Each side of a small blue plastic servo carries its brand and type. The same mark should show our returns desk whether someone has opened the case from below.
- Side face: 20.5 mm long and 13.25 mm high from the underside to the mounting tabs, nearly flat.
- A joint between two case pieces runs along it 4.9 mm above the underside. The lowest 1.2 mm is rounded or stepped.
- The body is 8.6 mm wide and slides into a 9.0 mm cut-out with a label on both sides.
- It is handled with greasy fingers and sees up to 60 °C.
- Two go on each servo, 600,000 a year.

To show a case opened from below, the label has to cross the joint. It is 10.4 mm high and sits just under the tabs, so it reaches from about 2.8 to 13.2 mm above the underside. That puts 2.1 mm of it on the lower case piece and keeps it clear of the rounded foot.

The length is 15.6 mm, which leaves the ends of the side face free.

Thickness comes from the cut-out. At 0.1 mm a side, the servo measures 8.8 mm over both labels and still slides into 9.0.

White self-adhesive PET film stands up to grease and 60 °C better than paper. Plain film does not show an opened case, though: it is too tough to tear at the joint, peels off the lower piece whole and can be pressed back. So the label is white tamper-evident PET, which leaves a lasting pattern when it is lifted. The pattern repeats every 2 mm or finer, to show in the 2.1 mm strip below the joint, and the film is ordered at 0.1 mm with its adhesive. A plain rectangle is die cut from the roll with a steel-rule die, a cheap tool that suits 600,000 pieces, and the same label fits both sides.

The model, in build123d:

```python
"""Label, lying on its adhesive face at z = 0, with +y up the servo's side. The origin is its centre, 8.0 mm above the servo's underside."""

from build123d import *

LABEL_L = 15.6
LABEL_H = 10.4
LABEL_T = 0.1  # white tamper-evident PET with its adhesive; release pattern repeats every 2 mm or finer

with BuildPart() as label:
    with BuildSketch():
        Rectangle(LABEL_L, LABEL_H)
    extrude(amount=LABEL_T)

result = label.part
```
